A vehicle's removable side panel ends at a slanting cheek of the body, which gives the panel's seal nothing square to press on. This part supplies that face.

- Datum: the body's outer side and the shell's lower edge.
- The seal is a vertical foam strip that lies from 3.5 to 24 mm in from the side. It is squeezed from 2.5 to 1.6 mm, toward the front of the vehicle. At the panel's top it turns and runs on between panel and deck.
- The panel is 495.3 mm high. The deck's underside is 496.9 mm above the lower edge over the panel. It slopes down from about the plane of the seal's face, and 1.5 mm further forward it is at 496.2 mm.
- The cheek is 1.5 mm sheet steel. Its inner face slants: it lies about 1.7 mm in from the side at the plane this part must offer the seal, and 2.6 mm in 1.5 mm further forward.
- Only seal pressure loads the part. Rain reaches it.
- 40 a year, coated together with the shell.

All the seal needs is a flat, continuous face, so the part is a plain strip welded behind the cheek's edge. It is laser-cut from 1.5 mm DC01. That matches the cheek, so the thin weld heats both alike, and the strip takes the same coating as the shell.

The foam is 20.5 mm wide. I make the strip 24 mm wide and start it 2.6 mm in from the side, where its front edge meets the cheek's inner face. It then backs the foam with roughly 1 mm to spare outside and 2.5 mm inside, and the foam hangs over neither long edge.

Its length is the panel's full 495.3 mm, which leaves a gap under the sloping deck: 1.5 mm at the seal's face and 0.9 mm at the strip's front. Left open, this gap leaks: the foam runs on past the strip's end, and rain can pass beside the foam and over the strip into the body. So before the shell is coated, the gap is filled with weld from the cheek across the strip's full 24 mm, and the weld is ground flush with the seal's face. The foam then has a closed, flat face right up to the deck. The gap is wider at the seal's face, from where it is welded, so the weld reaches its root. A strip made 1.6 mm longer would strike the deck. There are no holes, since nothing is screwed here and each would be a leak.

The part in CadQuery (millimetres):

```python
"""Jamb. Behind each cheek's edge, for the side panel's seal.
Drawn lying flat: y runs up from the shell's lower edge, x = 0 is the strip's middle, 14.6 mm in from the body's side, and z = 0 is the face for the seal."""

import cadquery as cq

FLOOR_Z = 420
DECK_Z = 920
SKIN = 1.5
SIDE_FLANGE = 24
FOAM_GAP = 1.6
SHELL_Z = FLOOR_Z + FOAM_GAP
TOP_Z = DECK_Z - SKIN

COVER_H = TOP_Z - FOAM_GAP - SHELL_Z  # the gap that this leaves under the deck is filled with weld and ground flush with z = 0
JAMB_W = SIDE_FLANGE

result = cq.Workplane("XY").box(JAMB_W, COVER_H, SKIN, centered=(True, False, False))
```
